Datum: wrist centre; y to the rear, x left.
- Carries a welding robot's wrist and its two motors. A 36 mm torch conduit comes from above and drops through the wrist's middle.
- Wrist: x −69 to 67, tilts ±130° about x.
- Left support: 96 mm spigot, 111 flange, seat x 79, eight M3 on a 104 circle.
- Right support: 60 mm spigot, 84 flange, seat x −79, four M4 on a 72 circle.
- Rear shaft: 60 mm, end at y 440; eight M6 and a 6 mm dowel on a 48 circle; leads come through its 36 bore. Peaks: 210 N m twist, 612 bending.
- Motors: 60 square, 124 long, lying across, on 94 × 72 sliding plates at x ±68, z −22; left y 364, right y 279; three M4 each.
- Belts at x ±92, under 19 mm deep side covers.
- Every kilogram loads the shoulder. 400 yearly.

The conduit has to reach the wrist from above, so the forearm is a fork with an open middle. It is sand cast in A356 on one core, which forms the motor room and the belt wells.

The tines stand 140 mm apart at mid-height, 1 mm clear of the wrist at its widest. They are 18 mm deep, with a 7 mm web under the belt wells. The gap runs back to y 212, which leaves the conduit room to turn. Outside, the body is 176 mm wide, with an 8 mm rim for the covers' screws.

The rear hub has a 14 mm floor. Eight M6 screws go in from inside, through a 66 mm window in the fork's root. Their seat is milled from the back for a steel ring, because aluminium would creep under the heads. At 13 kN each they hold 8 × 13 × 0.15 × 24 = 374 N m, against 210.

The part in CadQuery (millimetres):

```python
"""Forearm."""

import math
import cadquery as cq

X, Y, Z = cq.Vector(1, 0, 0), cq.Vector(0, 1, 0), cq.Vector(0, 0, 1)
FOREARM_L = 720
J4_BEARING = (60, 95, 18)
LEAD_IN = 0.5
PLAY = 0.06
TIGHT = 0.02
PITCH = {3: 0.5, 4: 0.7, 5: 0.8, 6: 1, 8: 1.25, 10: 1.5, 12: 1.75, 14: 1.5, 16: 2, 32: 1.5}
CLEAR = {3: 3.4, 4: 4.5, 5: 5.5, 6: 6.6, 8: 9, 10: 11, 12: 13.5, 16: 18}
GAUGE = 6
J4_END_Y = -280
J4_PCD = 48
FORK_R, FORK_IN, FORK_OUT, FORK_ROOT, FORK_WEB, FORK_RIM = 64, 70, 88, 212, 77, 8
TINE_BOSS = (94, 2.5)  # inside the right tine
FORK_WRAP, FORK_WAIST = 110, 22  # the round end runs so many degrees to each side, and its tangents so far
FORK = [(200, 55, 900), (330, 49, 400), (436, 31, 22), (439, 0, 100), (435, -64, 22), (372, -87, 80), (238, -95, 250), (130, -73, 300)]
FORK_SCREWS = [(44, 60), (215, 60), (420, 40), (424, -70), (243, -100), (30, -60)]  # each lies on the rim, nearest to this point
FORK_TOOLING = [(240, 32), (320, 29), (260, -73), (350, -70)]  # tooling holes under the covers
HUB_R = 47
HUB_Y = (426, 443)
HUB_BORE = 36
WINDOW_D = 66
HUB_SPOT = (62, 2)
HUB_DOWEL = (6, 20)
PLATE_SIZE = (94, 72)
PLATE_SLOTS = [(-40, 0), (40, 19), (40, -19)]
PLATE_X = 68
WRIST_MOTOR_Z = -22
MOTOR_WINDOW = (68, 66)
CARTRIDGE_X = 79
J5_CARRIER = (96, 111, 4)
J5_CARRIER_PCD = 104
CARTRIDGE = (60, 84, 4)
CARTRIDGE_PCD = 72
BELT_PITCH = 5
MOTOR_TEETH = 24
J5_TEETH = 36
J6_TEETH = 32
J5_LOOP = 176
J6_LOOP = 140


def facing(at, way):
    return cq.Plane(at, Y if abs(way.x) > 0.9 else X, way)


def ring(centre, way, pcd, count, start=0):
    plane = facing(centre, way)
    angles = [math.radians(start + 360 * k / count) for k in range(count)]
    return [plane.toWorldCoords((pcd / 2 * math.cos(a), pcd / 2 * math.sin(a))) for a in angles]


def outline(points, plane):
    """A closed wire through the points. Its corners take the third number of their point as radius."""
    turns = []
    for before, point, after in zip(points[-1:] + points[:-1], points, points[1:] + points[:1]):
        r, corner = point[2] if len(point) > 2 else 0, cq.Vector(*point[:2])
        if not r:
            turns.append([corner])
            continue
        u, v = ((cq.Vector(*p[:2]) - corner).normalized() for p in (before, after))
        half = math.acos(u.dot(v)) / 2
        turns.append([corner + u * (r / math.tan(half)), corner + (u + v).normalized() * (r / math.sin(half) - r), corner + v * (r / math.tan(half))])
    last = turns[-1][-1]
    wire = cq.Workplane(plane).moveTo(last.x, last.y)
    for turn in turns:
        if (turn[0] - last).Length > 1e-6:
            wire = wire.lineTo(turn[0].x, turn[0].y)
        if len(turn) > 1:
            wire = wire.threePointArc(turn[1], turn[2])
        last = turn[-1]
    return wire.close()


def inset(points, by):
    """The points of a clockwise outline, with their radii, moved inward."""
    out = []
    for before, point, after in zip(points[-1:] + points[:-1], points, points[1:] + points[:1]):
        corner = cq.Vector(*point[:2])
        u, v = (corner - cq.Vector(*before[:2])).normalized(), (cq.Vector(*after[:2]) - corner).normalized()
        moved = corner + (u + v).cross(Z) * (by / (1 + u.dot(v)))
        out.append((moved.x, moved.y, point[2] + math.copysign(by, u.cross(v).z)))
    return out


def rod(at, way, d, length):
    return cq.Workplane(facing(at, way)).circle(d / 2).extrude(length)


def pocket(at, way, size, depth):
    """A rectangular block along X, with rounded corners."""
    return cq.Workplane(facing(at, way)).rect(*size).extrude(depth).edges("|X").fillet(6)


def spin(profile, at, way):
    """Revolves (radius, height) points about way."""
    plane = facing(at, way)
    return outline(profile, cq.Plane(at, plane.xDir, -plane.yDir)).revolve(360, (0, 0, 0), (0, 1, 0))


def tap_drill(d):
    return round(d - PITCH[d] + 0.01, 1)


def holes(points, way, d, depth, kind="through"):
    """Drilled holes that start at the points and run along way. Kinds: through, tap, tap through, ream through."""
    r = d / 2
    end = [(r, depth), (0, depth)]
    if kind == "tap":
        core, floor = tap_drill(d) / 2, depth + 3 * PITCH[d]
        end = [(r, depth), (core, depth), (core, floor), (0, floor + 0.6 * core)]
    return cq.Workplane().newObject([spin([(0, 0), (r, 0), *end], p, way).val() for p in points])


def seat(at, way, d, depth, fit=False):
    """A round, flat-bottomed bore or spot face. A fit has a lead-in."""
    r = d / 2
    mouth = [(r + LEAD_IN, 0), (r, LEAD_IN)] if fit else [(r, 0)]
    return spin([(0, 0), *mouth, (r, depth), (0, depth)], at, way)


def notch(at, way, run, depth):
    """A milled notch for the zero gauge. It is sunk along way, and its middle runs from at by run."""
    return cq.Workplane(cq.Plane(at, run, way)).center(run.Length / 2, 0).slot2D(run.Length + GAUGE, GAUGE).extrude(depth)


def shifted(points, by):
    return [p + by for p in points]


def pitch_radius(teeth):
    return teeth * BELT_PITCH / (2 * math.pi)


def belt_span(teeth, loop):
    """Distance between a driven pulley and the motor's, for a belt of so many teeth."""
    step = pitch_radius(teeth) - pitch_radius(MOTOR_TEETH)
    free = (loop - (teeth + MOTOR_TEETH) / 2) * BELT_PITCH
    return (free + math.sqrt(free ** 2 - 8 * step ** 2)) / 4


J5_MOTOR_AT = cq.Vector(PLATE_X, math.sqrt(belt_span(J5_TEETH, J5_LOOP) ** 2 - WRIST_MOTOR_Z ** 2), WRIST_MOTOR_Z)
J6_MOTOR_AT = cq.Vector(-PLATE_X, math.sqrt(belt_span(J6_TEETH, J6_LOOP) ** 2 - WRIST_MOTOR_Z ** 2), WRIST_MOTOR_Z)


def plate_screws(motor_at, way):
    return [facing(motor_at, way).toWorldCoords(p) for p in PLATE_SLOTS]


def on_rim(wire, points):
    """The points of a smooth wire of lines and arcs that lie nearest to the given points."""
    nearest = []
    for p in points:
        feet = []
        for edge in wire.Edges():
            if edge.geomType() == "CIRCLE":
                centre = edge.arcCenter()
                feet.append(centre + (p - centre).normalized() * edge.radius())
            else:
                start = edge.startPoint()
                along = (edge.endPoint() - start).normalized()
                feet.append(start + along * (p - start).dot(along))
        feet = [f for f in feet if wire.distance(cq.Vertex.makeVertex(*f.toTuple())) < 1e-4]
        nearest.append(min(feet, key=lambda f: (f - p).Length))
    return nearest


def fork_outline(x, less=0):
    reach, wrap = FORK_R * math.tan(math.radians(FORK_WRAP / 2)), math.radians(FORK_WRAP)
    waist_y = FORK_WAIST * math.sin(wrap) - FORK_R * math.cos(wrap)
    waist_z = FORK_WAIST * math.cos(wrap) + FORK_R * math.sin(wrap)
    points = [(-FORK_R, reach, FORK_R), (waist_y, waist_z, 40), *FORK, (waist_y, -waist_z, 40), (-FORK_R, -reach, FORK_R)]
    return outline(inset(points, less), cq.Plane((x, 0, 0), Y, X))


RIM_R = FORK_R - FORK_RIM / 2
COVER_SCREWS = [*on_rim(fork_outline(0, FORK_RIM / 2).val(), [cq.Vector(0, y, z) for y, z in FORK_SCREWS]),
                cq.Vector(0, -RIM_R * math.cos(math.radians(15)), RIM_R * math.sin(math.radians(15)))]
J4_SCREWS = ring(Y * HUB_Y[0], Y, J4_PCD, 8, 22.5)
J4_END, ROOM_END = FOREARM_L + J4_END_Y, HUB_Y[0] - HUB_SPOT[1]
J4_DOWEL_AT = cq.Vector(J4_PCD / 2, J4_END, 0)
J5_CARRIER_SCREWS = ring(X * CARTRIDGE_X, X, J5_CARRIER_PCD, 8, 22.5)
CARTRIDGE_SCREWS = ring(-X * CARTRIDGE_X, X, CARTRIDGE_PCD, 4, 45)
PLATE_POCKET = (PLATE_SIZE[0] + 8, PLATE_SIZE[1] + 4)
FOREARM_CUTS = {
    "left": [seat(X * FORK_OUT, -X, J5_CARRIER[1] + 1.5, FORK_OUT - CARTRIDGE_X), seat(X * CARTRIDGE_X, -X, J5_CARRIER[0] + PLAY, 10, True), holes(J5_CARRIER_SCREWS, -X, 3, 10, "tap through"),
             holes(plate_screws(J5_MOTOR_AT, X), -X, 4, 9, "tap through"), holes(shifted(COVER_SCREWS, X * FORK_OUT), -X, 4, 9, "tap")],
    "right": [seat(-X * CARTRIDGE_X, X, CARTRIDGE[0] + PLAY, 12, True), holes(CARTRIDGE_SCREWS, X, 4, 12, "tap through"),
              holes(plate_screws(J6_MOTOR_AT, -X), X, 4, 9, "tap through"), holes(shifted(COVER_SCREWS, -X * FORK_OUT), X, 4, 9, "tap")],
    "rear": [seat(Y * HUB_Y[1], -Y, J4_BEARING[0] + TIGHT + PLAY, HUB_Y[1] - J4_END, True), seat(Y * J4_END, -Y, HUB_BORE, J4_END - HUB_Y[0]),
             holes(shifted(J4_SCREWS, Y * (J4_END - HUB_Y[0])), -Y, CLEAR[6], J4_END - HUB_Y[0]), holes([J4_DOWEL_AT], -Y, HUB_DOWEL[0] + TIGHT, J4_END - HUB_Y[0], "ream through"),
             seat(Y * ROOM_END, Y, *HUB_SPOT)],
    "jig": [holes([cq.Vector(side * FORK_WEB, y, z) for y, z in FORK_TOOLING], X * -side, CLEAR[6], FORK_WEB - PLATE_X + 8) for side in (-1, 1)],
    "zero": [notch(cq.Vector(0, HUB_Y[1], HUB_R - 4), -Y, Z * 11, 8), notch(cq.Vector(-FORK_OUT, 0, -FORK_R), X, -Z * 4, FORK_OUT - FORK_IN)]}


def forearm_skin():
    skin = fork_outline(-FORK_OUT).extrude(2 * FORK_OUT)
    hub = spin([(0, 300), (HUB_R - 2, 300), (HUB_R + 3, HUB_Y[1] - 5, 3), (HUB_R - 3, HUB_Y[1]), (0, HUB_Y[1])], cq.Vector(0, 0, 0), Y)
    gap = outline([(-FORK_IN, -120), (FORK_IN, -120), (FORK_IN, FORK_ROOT, 22), (-FORK_IN, FORK_ROOT, 22)], cq.Plane.named("XY")).extrude(100, taper=-1.1)
    across, proud = TINE_BOSS
    boss = spin([(0, -4), (across / 2 + 4, -4), (across / 2, proud - 1.2), (0, proud)], -X * FORK_IN, X)
    return skin.union(hub).cut(gap).cut(gap.mirror("XY")).union(boss)


def forearm_room():
    """The motor room, the belt wells in both sides, and the window that the driver goes through."""
    front = FORK_ROOT + 9
    room = (
        fork_outline(-PLATE_X + 8, 7).extrude(2 * PLATE_X - 16)
        .intersect(cq.Workplane("XY").box(200, ROOM_END - front, 200).translate((0, (ROOM_END + front) / 2, -10)))
        .union(rod(Y * 290, Y, 2 * HUB_R - 16, ROOM_END - 290))
        .union(rod(Y * (FORK_ROOT - 10), Y, WINDOW_D, 30))
    )
    for way, motor, pad in ((X, J5_MOTOR_AT, 118), (-X, J6_MOTOR_AT, CARTRIDGE[1] + 4)):
        well = (
            fork_outline(way.x * FORK_WEB, FORK_RIM).extrude(way.x * 20)
            .cut(rod(way * FORK_WEB, way, pad, CARTRIDGE_X - FORK_WEB))
            .union(pocket(motor - way * 12, way, MOTOR_WINDOW, 25))
        )
        room = room.union(well)
    return room


forearm = forearm_skin().cut(forearm_room())
for way, motor in ((X, J5_MOTOR_AT), (-X, J6_MOTOR_AT)):
    forearm = forearm.cut(pocket(motor, way, PLATE_POCKET, 12))
for tool in sum(FOREARM_CUTS.values(), []):
    forearm = forearm.cut(tool)

result = forearm
```
